The steering arm of our servo is a glass-filled nylon strip, 12 mm wide and 2.5 mm thick. It needs a strong centre that fits the output shaft, and that is your part. Zero is its underside.

The shaft has a spline of 23 teeth, module 0.24, 30 degrees, 5.9 mm across, from 0 to +2.6 mm, where the shaft ends. Its teeth are nickel-plated steel, 0.367 mm thick at the pitch circle with the nickel, and it is 4.9 mm across at the roots. One tooth points 2.4 degrees anticlockwise from the arm's length, seen from above. An M3 pan-head screw, head 5.6 x 2.4 mm, goes into the shaft's end and should finish flush with the arm. The arm lies from +3.2 to +5.7 mm. The servo's case is 1.1 mm below zero.

Stall torque is 1.9 N m, in both directions, and the arm sees water and grit. Drivers take it off often, and it must have no play on the spline. We need 3,000 a year.

Nylon spline teeth would wear with repeated fitting, so the hub is brass C360, turned from bar with a broached spline. It also stands water. The arm is to be moulded round it.

The socket is clear at tips and roots and fits closely on the flanks, where play would show. The short engagement is enough at stall: 1.9 / 0.00276 = 690 N, over 23 teeth 0.35 mm high and about 1.8 mm long, is under 50 MPa. A 6.1 mm relief at the inner end takes the broach's chips, and a chamfer at the mouth helps the teeth find each other.

The hub rests on the shaft's end through a web 0.7 mm thick, which the screw clamps. The 5.9 mm well above it is 2.4 mm deep, so the head lies flush.

An 11.2 mm flange supports the arm from below. Inside the arm, a 7 mm neck has a 9 mm collar, 1.1 mm thick, with 12 milled notches. The collar keeps the arm from lifting, and the notches carry the torque.

The part in build123d (millimetres):

```python
"""Horn hub."""

import math
from collections import namedtuple
from functools import cache
from build123d import *

EDGE = 0.2
HOOD_EDGE = 0.3
M3_CLEAR = 3.2
Gear = namedtuple("Gear", "module teeth shift tip_d backlash angle", defaults=[0.01, 20])  # backlash comes off each gear's teeth
SPLINE = Gear(0.24, 23, 0, 5.9, 0, 30)
PLAY = 0.04
END_PLAY = 0.05
SPLINE_Z = 39.9
SHAFT_TOP_Z = 42.5
SPLINE_LEAD_IN = 0.4
HORN_T = 2.5
HORN_Z = 43.1
HORN_ANGLE = -65
HUB_D, HUB_NECK_D, HUB_WELL_D = 11.2, 7, 5.9
HUB_SEAT_Z = 43.2  # under the screw's head
HUB_COLLAR_D, HUB_COLLAR_T = 9, 1.1  # anchors the hub in the horn
HUB_NOTCHES, HUB_NOTCH_D, HUB_NOTCH_R = 12, 1.5, 4.45  # in the collar; they carry the torque into the horn
HUB_BORE, CHIP_ROOM_D, CHIP_ROOM_L = 5.2, 6.1, 0.4
ON_FLOOR = (Align.CENTER, Align.CENTER, Align.MIN)
HANGING = (Align.CENTER, Align.CENTER, Align.MAX)


def polar(r, degrees):
    return r * math.cos(math.radians(degrees)), r * math.sin(math.radians(degrees))


def at_height(part, z):
    """The edges of a part that lie level at z."""
    return [e for e in part.edges() if all(abs((e @ t).Z - z) < 1e-4 for t in (0, 0.5, 1))]


def root_d(gear):
    return gear.module * (gear.teeth - 2.5 + 2 * gear.shift)


def toothed(gear, tip_d=None, bore=None, tight=0):
    """An involute gear's outline with a tooth on +X; tip_d and bore replace the gear's own tip and root diameters, and without a bore the roots are round."""
    angle, pitch_r, step = math.radians(gear.angle), gear.module * gear.teeth / 2, 360 / gear.teeth
    base_r, low, high = pitch_r * math.cos(angle), (bore or root_d(gear)) / 2, (tip_d or gear.tip_d) / 2
    foot = low if bore else max(low + 0.4 * gear.module, base_r)
    thick = gear.module * (math.pi / 2 + 2 * gear.shift * math.tan(angle)) - gear.backlash - tight

    def half(r):
        slope = math.acos(min(base_r / r, 1))
        return math.degrees(thick / 2 / pitch_r + math.tan(angle) - angle - math.tan(slope) + slope)

    radii = [foot + (high - foot) * share for share in (0, 0.25, 0.6, 1)]
    edges = []
    for at in (k * step for k in range(gear.teeth)):
        edges += [Edge.make_spline([Vector(polar(r, at + side * half(r))) for r in radii]) for side in (-1, 1)]
        edges.append(Edge.make_three_point_arc(*(polar(high, at + k * half(high)) for k in (-1, 0, 1))))
        edges.append(Edge.make_three_point_arc(polar(foot, at + half(foot)), polar(low, at + step / 2), polar(foot, at + step - half(foot))))
    face = Face(Wire.combine(edges)[0])
    return face if face.normal_at().Z > 0 else -face


def spline_socket():
    """Clear of the spline's tips and roots, and without play on its plated flanks; the screw draws it home."""
    return toothed(SPLINE, SPLINE.tip_d + 2 * PLAY, HUB_BORE)


def turned(*points):
    """A half section through (diameter, z) points, to revolve about Z."""
    with BuildSketch(Plane.XZ) as section:
        Polygon(*[(d / 2, z) for d, z in points], align=None)
    return section.sketch.faces()[0]


def lead_in(d, size, way=1):
    """The chamfer at the mouth of a bore that runs up from z = 0, or down if way is -1."""
    return Solid.make_cone(d / 2 + size, d / 4, d / 4 + size, Plane((0, 0, 0), z_dir=(0, 0, way)))


def hub_blank():
    """The hub's outside, which the horn is moulded round; z = 0 at its underside."""
    flange, top = HORN_Z - SPLINE_Z, HORN_Z + HORN_T - SPLINE_Z
    with BuildPart() as hub:
        Cylinder(HUB_D / 2, flange, align=ON_FLOOR)
        chamfer(at_height(hub.part, 0), EDGE)
        Cylinder(HUB_NECK_D / 2, top, align=ON_FLOOR)
        with BuildSketch(Plane.XY.offset(flange + HORN_T / 2)):
            Circle(HUB_COLLAR_D / 2)
            with PolarLocations(HUB_NOTCH_R, HUB_NOTCHES):
                Circle(HUB_NOTCH_D / 2, mode=Mode.SUBTRACT)
        extrude(amount=HUB_COLLAR_T / 2, both=True)
    return hub.part


def spline_phase():
    """The hub's teeth against the horn's length, so that it sits on the shaft at the horn's angle."""
    return -HORN_ANGLE % (360 / SPLINE.teeth)


@cache
def make_horn_hub():
    deep, seat, top = (z - SPLINE_Z for z in (SHAFT_TOP_Z, HUB_SEAT_Z, HORN_Z + HORN_T))
    with BuildPart() as hub:
        add(hub_blank())
        extrude(Rot(0, 0, spline_phase()) * spline_socket(), deep, mode=Mode.SUBTRACT)
        add(lead_in(HUB_BORE, SPLINE_LEAD_IN + END_PLAY), mode=Mode.SUBTRACT)
        with Locations((0, 0, deep)):
            Cylinder(CHIP_ROOM_D / 2, CHIP_ROOM_L, align=HANGING, mode=Mode.SUBTRACT)
        revolve(turned((0, 0), (M3_CLEAR, 0), (M3_CLEAR, seat), (HUB_WELL_D, seat), (HUB_WELL_D, top - HOOD_EDGE),
                       (HUB_WELL_D + 2 * HOOD_EDGE, top), (0, top)), mode=Mode.SUBTRACT)
    return hub.part


result = make_horn_hub()
```
